- Joins a cast current transformer to a flat, earthed switchgear frame.
- Datum: plate centre, x along the unit.
- Frame: four M10 or M12 bolts on 266 x 130 mm.
- Transformer: four M10 threads on 140 x 60, in brass collars 24 mm across, taking 90° countersunk screws with 20 mm heads. No head may stand out below.
- Earth: an M8 weld nut with a 10.4 mm pilot, on top at x -137. The body overhangs to x ±135.
- Load: 2,000 N sideways, 214 mm above the plate's top.
- Length up to 330 mm, width up to 175 mm.
- Indoors, some damp; 6,000 a year.

The sideways load makes 428 N·m, which is 3.6 kN a screw if only the two rows, 60 mm apart, resist it. The plate bends round those screws, so I take 5 mm S355 and estimate 200 MPa there, to be tested.

At 296 x 155 mm it leaves 8.5 mm of steel beyond the frame holes at the ends and 6 mm at the sides. Corners are 10 mm radius.

A progressive die pierces and blanks it. Frame and screw holes are both 13 mm, which passes an M12 with 1 mm of play. The countersinks, 20.3 mm across, are cut afterwards from below. They sink the heads just under the surface and leave a 1.35 mm land, so the edge isn't sharp. A 10.5 mm hole locates the nut's pilot. Zinc plating follows once the nut is welded on.

The part in CadQuery (millimetres):

```python
"""Base plate."""

import cadquery as cq

PLATE_L, PLATE_W, PLATE_T, PLATE_R, PLATE_EDGE = 296, 155, 5, 10, 0.4
MOUNT_X, MOUNT_Y, HOLE_D = 266, 130, 13
FIX_X, FIX_Y, SINK_D = 140, 60, 20.3  # countersunk screws into the body
EARTH_X = -137
NUT_HOLE = 10.5

result = (
    cq.Workplane("XY")
    .box(PLATE_L, PLATE_W, PLATE_T, centered=(True, True, False))
    .edges("|Z")
    .fillet(PLATE_R)
    .faces(">Z")
    .edges()
    .fillet(PLATE_EDGE)  # the blank's rolled edge
    .faces(">Z")
    .workplane(origin=(0, 0, PLATE_T))
    .rarray(MOUNT_X, MOUNT_Y, 2, 2)
    .hole(HOLE_D)
    .faces("<Z")
    .workplane(origin=(0, 0, 0))
    .rarray(FIX_X, FIX_Y, 2, 2)
    .cskHole(HOLE_D, SINK_D, 90)
    .faces(">Z")
    .workplane(origin=(EARTH_X, 0, PLATE_T))
    .hole(NUT_HOLE)  # takes the weld nut's pilot
)
```
